The rear axle of a 14.5 t vehicle rocks on two stub pins. Each pin passes through a welded plate and is held by its flange. This part sets how deep the pin goes.

- Pin: body 70 mm, flange 120 mm across and 10 mm thick
- Three M8 screws on a 96 mm circle, 30 mm long, into a tapped plate 20 mm thick
- The pin's shoulder must end 0.2 mm short of its bearing
- After welding, the space left between flange and plate varies from 0.5 to 4 mm
- The pin carries the axle's load; this part sees only the screws' clamping
- 60 needed a year, fitted once at assembly

The space is known only once the frame is welded, so the fitter has to choose the thickness on the spot. Flat rings cut from stock sheet of 0.5 to 4 mm do that without machining a pin to suit each frame. The drawn one is the nominal 2 mm. Stock thicknesses lie up to 1 mm apart, so one ring alone can leave the shoulder nearly 1.2 mm short of the bearing instead of 0.2. The fitter therefore stacks rings, and makes up the last tenths with rings of the same outline in 0.1 and 0.2 mm stainless shim steel. The stack is measured before it goes in.

The ring is 120 across, so it backs the whole flange. Its 71 mm hole passes the 70 mm pin body, and three 9 mm holes take the M8 screws. That leaves 7.5 mm of metal outside each hole and 8 inside.

Galvanised DX51D is enough, because the ring is only squeezed, and it needs no finish after the laser. Even with 4 mm fitted, the screws keep 16 mm in the plate's thread.

CAD program (CadQuery, mm):

```python
"""Beam shim."""

import cadquery as cq

BEAM_PIN = (70, 120, 96)
PIN_SHIM = 2
CLEAR = {2.2: 2.4, 3: 3.4, 4: 4.5, 5: 5.5, 6: 6.6, 8: 9, 10: 11, 12: 13.5, 16: 17.5}  # ISO 273 medium

size = BEAM_PIN

result = (
    cq.Workplane("XY")
    .circle(size[1] / 2)
    .circle((size[0] + 1) / 2)
    .extrude(PIN_SHIM)
    .polarArray(size[2] / 2, -90, 360, 3)
    .circle(CLEAR[8] / 2)
    .cutThruAll()
)
```
